This part joins a landing leg of a 40 kg spraying drone to the flat, level underside of a frame corner. All sizes run from the point where the leg's axis meets that underside.

- The leg is a coated tube, 22 mm outside with a 1.5 mm wall. Going down, it leans 19° to the rear within the plane of the landing hoop, and that plane itself leans 10° outward to the left.
- The tube's end lies 11 mm down the axis. A 5.5 mm hole crosses the tube square to the hoop's plane, 31 mm down.
- Two M5 screws come down through the corner, 22 mm before and behind the datum along the hoop, and need a thread to pull on.
- Worst load: a quarter of the aircraft landing at 1 m/s (5 J), felt as thrust and bending.
- Outdoors, wet with farm chemicals.
- 16,800 a year.

The compound angle is the difficulty: a machined block would need tilted set-ups for every piece. I die-cast it in A380 with the die opening along the leg's axis, so the barrel and its bore draw straight and only the flange is oblique.

The barrel reaches 44 mm down the leg, which gives the tube 33 mm of support against bending. The bore is cast under size and reamed to 22.23 mm, so the coated tube slides in. It stops on a ledge 11 mm down, so landing thrust goes into the metal and not the cross bolt. Just inside the mouth about 3 mm of wall remains.

A 7 mm flange, tapered toward its two ends, takes the M5 threads: 1.4 diameters of engagement. A narrow flat on each side of the barrel seats the cross bolt's head and nut. Drilling and tapping are done in one jig, and powder coat keeps the chemicals off.

The model, in CadQuery:

```python
"""Leg socket A."""

import math
import cadquery as cq

LEFT = -1
LEG_D = 22
LEG_RAKE, LEG_SPLAY = 19, 10
LEG_SOCKET_D, LEG_SOCKET_LENGTH, LEG_SEAT, LEG_BOLT = 29, 44, 11, 31
LEG_FLANGE, LEG_SCREWS, LEG_BORE = 7, 22, 22.23  # the 7/8 inch bore takes the drawn tube with its coat
UP = cq.Vector(0, 0, 1)
DOWN = cq.Vector(0, 0, -1)
PITCH = {5: 0.8}


def tan(degrees):
    return math.tan(math.radians(degrees))


def sin(degrees):
    return math.sin(math.radians(degrees))


def cos(degrees):
    return math.cos(math.radians(degrees))


def both(half):
    """A whole outline from its +y half."""
    return half + [(x, -y) for x, y in reversed(half) if y]


def box_points(x0, x1, y0, y1):
    return [(x0, y0), (x1, y0), (x1, y1), (x0, y1)]


def inset(points, by):
    """The outline with every side moved inward."""
    area = sum(a[0] * b[1] - a[1] * b[0] for a, b in zip(points, points[1:] + points[:1]))
    moved = []
    for a, b, c in zip(points[-1:] + points, points, points[1:] + points[:1]):
        u, v = (UP.cross(cq.Vector(q) - cq.Vector(p)).normalized() * math.copysign(1, area) for p, q in ((a, b), (b, c)))
        corner = cq.Vector(b) + (u + v) * (by / (1 + u.dot(v)))
        moved.append((corner.x, corner.y))
    return moved


def ring(points, z, r):
    wire = cq.Wire.makePolygon([cq.Vector(x, y, z) for x, y in points], close=True)
    return wire.fillet2D(r, wire.Vertices())


def slab(points, z0, z1, draft, r):
    """The outline at z0, carried to z1; it narrows by the draft."""
    end = inset(points, abs(z1 - z0) * tan(draft))
    return cq.Workplane(obj=cq.Solid.makeLoft([ring(points, z0, r), ring(end, z1, r)], True))


def peg(at, way, d, length, draft):
    """A round peg that starts at `at` with diameter d; it narrows by the draft."""
    return cq.Solid.makeCone(d / 2, d / 2 - length * tan(draft), length, cq.Vector(at), way)


def revolved(profile, at, way):
    """(radius, height) points, revolved about an axis."""
    solid = cq.Workplane("XZ").polyline(profile).close().revolve(360, (0, 0, 0), (0, 1, 0)).val()
    return solid.moved(cq.Plane(at, normal=way).location)


def tapped(at, along, size, depth):
    """A tapped through hole, with its drill point."""
    pitch = PITCH[size]
    r = round(size - pitch, 1) / 2
    tap_depth = depth + 2 * pitch
    drill_depth = depth + 3.6 * pitch
    return revolved(
        [(0, -0.3), (size / 2, -0.3), (size / 2, tap_depth), (r, tap_depth), (r, drill_depth), (0, drill_depth + r / tan(59))],
        at,
        along,
    )


def leg_bore():
    """The reamed and countersunk seat of the leg, from the open end."""
    r, wide = LEG_D / 2, LEG_BORE / 2
    countersink = (LEG_D + 1.5) / 2
    depth = LEG_SOCKET_LENGTH - LEG_SEAT
    return revolved(
        [(0, -0.3), (countersink + 0.3, -0.3), (wide, countersink - wide), (wide, depth), (r, depth), (0, depth + r / tan(59))],
        DOWN * LEG_SOCKET_LENGTH,
        UP,
    )


def leg_flange(side):
    """The underside of the rear corner as a leg socket sees it. The socket of one side also serves at the front of the other."""
    return cq.Plane(
        origin=(0, 0, 0),
        xDir=(cos(LEG_RAKE), 0, -sin(LEG_RAKE)),
        normal=(sin(LEG_RAKE) * cos(LEG_SPLAY), side * sin(LEG_SPLAY), cos(LEG_RAKE) * cos(LEG_SPLAY)),
    )


side = LEFT
cast = False

flange = leg_flange(side)
tip = (LEG_SCREWS + 7.5) * cos(LEG_RAKE)
above_flange = cq.Workplane(flange).box(200, 200, 100, centered=(True, True, False))
above_underside = cq.Workplane(flange).workplane(offset=-LEG_FLANGE).box(200, 200, 100, centered=(True, True, False))

socket = (
    slab(both([(-tip, 5.5), (-7, 16.4), (7, 16.4), (tip, 5.5)]), 12, -24, 1.5, 3)
    .intersect(above_underside)
    .union(peg((0, 0, 0), DOWN, LEG_SOCKET_D + 0.8, LEG_SOCKET_LENGTH, 1))
    .union(slab(box_points(-5, 5, -LEG_SOCKET_D / 2 - 0.6, LEG_SOCKET_D / 2 + 0.6), 0, -LEG_SOCKET_LENGTH, 0.8, 1))
    .cut(above_flange)
    .cut(peg((0, 0, -LEG_SEAT), DOWN, LEG_D - 2.6, LEG_SOCKET_LENGTH, -1.6))
    .cut(peg((0, 0, -LEG_SEAT), UP, LEG_D - 4, 2 * LEG_SEAT, -2))
)
if not cast:
    for k in (-1, 1):
        socket = socket.cut(tapped(flange.xDir * (k * LEG_SCREWS), flange.zDir * -1, 5, LEG_FLANGE))
    bolt = cq.Workplane("XZ").center(0, -LEG_BOLT).circle(5.5 / 2).extrude(LEG_SOCKET_D / 2 + 2, both=True)
    socket = socket.cut(bolt).cut(leg_bore())

result = socket
```
